We need a bracket that carries a height radar and a flow meter under a drone's tank, 1,000 a year. It hangs by its top face from two M6 bolts 120 mm apart; from the point midway between them, with x inboard and y aft, the 120 g radar hangs below on M4 screws at (46.6, -92) and (46.6, -126), and the 50 g meter stands on top on M4 screws at (46.6, 28) and (46.6, 60). The propeller blades shake the airframe at up to 137 Hz, and the bracket may not resonate at or below that, since the radar's reading would suffer; it lives in spray and is rinsed daily.

Stiffness decides this part, not strength. The middle of the radar's two screws overhangs the last crossbar by 49 mm. A bar 10 mm wide and 8 mm thick has a stiffness there of 3 x 70,000 x 427 / 49³ = 760 N/mm, and with 120 g that gives about 400 Hz. At 3 mm thick the same bar would come to about 90 Hz, inside the range that the blades excite. The crossbar that holds this bar also bends and twists. Under 1 N it adds 46.6³ / (3 x 70,000 x 427) = 0.0011 mm by bending and 49² x 46.6 / (26,000 x 880) = 0.0049 mm by twisting to the bar's own 0.0013 mm, which leaves about 136 N/mm and 170 Hz. The rest of the frame stiffens that somewhat, while the radar's breadth and the give of what the bolts hang from bring it down. The margin over 137 Hz is thin, so a first piece needs a tap test on the aircraft, with both units fitted.

A solid 8 mm plate would be needlessly heavy, so the part is an open frame. One rail joins the two bolts, another carries both units, and three crossbars link them. Each hole sits in a lug 16 mm across, and the inside corners are rounded by 4 mm.

The outline is flat, so it is laser cut from aluminium 5052-H32 plate without a tool. The M4 screws' holes are drilled in a jig, and the frame is tumbled and anodised.

CAD program (build123d, mm):

```python
"""Radar plate. An open frame of bars, with a lug round each hole.

x runs inboard and y aft, but x = 0 is the aircraft's middle: the point midway between the M6 bolts lies at (-187.6, 0).
z = 0 is the underside, and the top face, which hangs from the bolts, is z = 8."""

import math
from build123d import *

CLEAR = {3: 3.4, 4: 4.5, 5: 5.5, 6: 6.6}  # clearance holes, ISO 273
SKID_X = 250
SKID_Z = 19
LEG_Y = 60
LEG_LEAN = 21
CLAMP_SCREW_X = -29
RADAR_Z = 106
RADAR_BAR_W, RADAR_BAR_T, RADAR_RAIL_X, RADAR_LUG_D, RADAR_FILLET = 10, 8, -141, 16, 4
RADAR_SCREWS = [(RADAR_RAIL_X, y) for y in (-92, -126)]
METER_Y, METER_SCREWS = 44, (16, -16)
DOWN = (0, 0, -1)


def tan(angle):
    return math.tan(math.radians(angle))


def leg_x(z):
    return SKID_X - (z - SKID_Z) * tan(LEG_LEAN)


def polygon(points, plane=Plane.XY, r=0):
    """A sketch through the points, its corners rounded by r."""
    if sum(a[0] * b[1] - b[0] * a[1] for a, b in zip(points, [*points[1:], points[0]])) < 0:
        points = points[::-1]
    with BuildSketch(plane) as sketch:
        Polygon(*points, align=None)
        if r:
            fillet(sketch.vertices(), r)
    return sketch.sketch


def rectangle(x0, x1, y0, y1, plane=Plane.XY, r=0):
    return polygon([(x0, y0), (x1, y0), (x1, y1), (x0, y1)], plane, r)


def peg(at, way, d, length, draft=0):
    """A round feature from a point along a direction, which narrows by its draft."""
    plane = Plane(at, z_dir=way)
    return Solid.make_cone(d / 2, d / 2 - length * tan(draft), length, plane) if draft else Solid.make_cylinder(d / 2, length, plane)


def drill(holes):
    """Cuts holes (mouth, direction, diameter, depth) in the part that is being built."""
    add([peg(*hole) for hole in holes], mode=Mode.SUBTRACT)


RADAR_CLAMP_X = -leg_x(RADAR_Z) - CLAMP_SCREW_X
RAIL_POINTS = RADAR_SCREWS + [(RADAR_RAIL_X, METER_Y + y) for y in METER_SCREWS]
RAIL_HOLES = [((x, y, RADAR_BAR_T), DOWN, CLEAR[4], RADAR_BAR_T) for x, y in RAIL_POINTS]
drilled = True

bolts, half = [(RADAR_CLAMP_X, y) for y in (LEG_Y, -LEG_Y)], RADAR_BAR_W / 2
with BuildPart() as bracket:
    with BuildSketch():
        for y in (LEG_Y, 0, -LEG_Y):
            add(rectangle(RADAR_CLAMP_X, RADAR_RAIL_X, y - half, y + half))
        for x, front in ((RADAR_CLAMP_X, -LEG_Y), RADAR_SCREWS[-1]):
            add(rectangle(x - half, x + half, front, LEG_Y))
        with Locations(*bolts, *RAIL_POINTS):
            Circle(RADAR_LUG_D / 2)
        for amount in (RADAR_FILLET, -RADAR_FILLET):  # rounds its inside corners
            offset(amount=amount)
        with Locations(*bolts):
            Circle(CLEAR[6] / 2, mode=Mode.SUBTRACT)
    extrude(amount=RADAR_BAR_T)
    if drilled:
        drill(RAIL_HOLES)

result = bracket.part
```
